- Guides up to three live leads past a spinning brake disc in a servo motor, and holds their socket.
- Datum: motor axis; z from the rear face of the circuit board it stands on.
- Disc: 24.5 mm radius, z 6.6 to 9.6. Brake body: 25 mm radius, z 9.8 to 27.3.
- Outside: a 30 mm radius bore from z 20.8, then a wall window between 22.3 and 30.3 mm radius.
- Leads: 1.5 mm, rising from the board 25.9 mm from the axis and 4.7 mm apart; 3.5 mm apart at the socket.
- Every second duct carries two sleeved 1.3 mm leads instead. They rise from the resin 29 mm out and take the outer grooves.
- A silicone grommet, 2 mm thick, fits round the duct in the wall window and closes the grooves there.
- Socket: 3.8 x 10.6 x 14 mm, back at z 31.3, inner face 25.4 mm out. Ears 0.6 x 2 mm on both sides, 4 mm from its back.
- Resin covers the first 2.4 mm.
- 230 V, about 120 °C. 8,000 a year.

Only 5 mm lie between the brake body and the outer bore, and leads that touch the disc would be cut. A stiff insulating channel has to stand there: glass-filled PBT, grade V0, injection moulded.

The closed floor, 1 mm thick, faces the disc at 25.4 mm radius, 0.9 mm clear of it and 0.4 mm clear of the brake. With 2.7 mm of thickness and 13.6 mm of width, the outer corners reach 28.9 mm and keep 1.1 mm to the bore. The foot steps in to 24.1 mm, so that the floor passes inside the solder points.

Up to z 10 the channel is open, and the leads close up from 4.7 to 3.5 mm spacing. Above that, each lies in its own groove, 1.5 mm wide, and the grommet keeps it there: a 1.3 mm lead has 0.2 mm of play. The top is a fork 8 mm long. The socket's back rests on the duct between its prongs, which takes the push of plugging; notches for the socket's ears take the pull of unplugging. The notches are open inward and outward, so the socket must also be glued in. The grooves open outward, so the mould needs no side core.

CAD program (FreeCAD, mm):

```python
"""Lead duct."""

import FreeCAD as App
import Part
from FreeCAD import Vector

LAYERS = 146
SHEET = 0.35
STACK_AT = 29
STACK_L = LAYERS * SHEET
STACK_END = STACK_AT + STACK_L
CAP_POST = (3, 7.5)
BOARD_AT = STACK_END + CAP_POST[1]
BOARD_T = 1.6
DUCT_AT, SOCKET_AT = BOARD_AT + BOARD_T, 120.5
DUCT_L = SOCKET_AT - DUCT_AT
DUCT_X, DUCT_W, DUCT_T, DUCT_FLOOR = 25.4, 13.6, 2.7, 1
DUCT_FOOT_X, DUCT_RAMP, DUCT_WALL, DUCT_RIBS_Z, DUCT_FORK_L = 24.1, (2.4, 6), 1.2, 10, 8
WAY_PITCH, SOCKET_EAR = 3.5, (0.6, 2)
LEAD_SOCKET = (3.8, 10.6, 14)
POWER_LEAD_D = 1.5


def duct_line(out):
    """(x, z) along a duct, so far out from its inner face."""
    return [(DUCT_FOOT_X + out, 0), (DUCT_FOOT_X + out, DUCT_RAMP[0]), (DUCT_X + out, DUCT_RAMP[1]), (DUCT_X + out, DUCT_L + DUCT_FORK_L)]


def make_prism(points, width):
    """An (x, z) profile, extruded along y and centred on y = 0."""
    corners = [Vector(x, -width / 2, z) for x, z in points]
    return Part.Face(Part.makePolygon(corners + corners[:1])).extrude(Vector(0, width, 0))


def make_lead_duct():
    """Its floor faces the brake disc. The leads lie in three grooves, and the fork holds the socket by its ears and with glue."""
    duct = make_prism(duct_line(DUCT_T) + duct_line(0)[::-1], DUCT_W)
    cuts = [make_prism(
        [(DUCT_X + DUCT_T, 0), (DUCT_X + DUCT_T, DUCT_RIBS_Z), (DUCT_X + DUCT_FLOOR, DUCT_RIBS_Z)] + duct_line(DUCT_FLOOR)[-2::-1],
        DUCT_W - 2 * DUCT_WALL,
    )]
    for n in (-1, 0, 1):
        cuts.append(Part.makeBox(DUCT_T, POWER_LEAD_D, DUCT_L, Vector(DUCT_X + DUCT_FLOOR, n * WAY_PITCH - POWER_LEAD_D / 2, DUCT_RIBS_Z)))
    cuts.append(Part.makeBox(*LEAD_SOCKET, Vector(DUCT_X, -LEAD_SOCKET[1] / 2, DUCT_L)))
    cuts.append(socket_ears().translated(Vector(DUCT_X, 0, DUCT_L)))
    for tool in cuts:
        duct = duct.cut(tool)
    return duct.removeSplitter()


def socket_ears():
    width = LEAD_SOCKET[1] + 2 * SOCKET_EAR[0]
    return Part.makeBox(DUCT_T, width, SOCKET_EAR[1], Vector(0, -width / 2, DUCT_FORK_L / 2))


result = make_lead_duct()
Part.show(result)
```
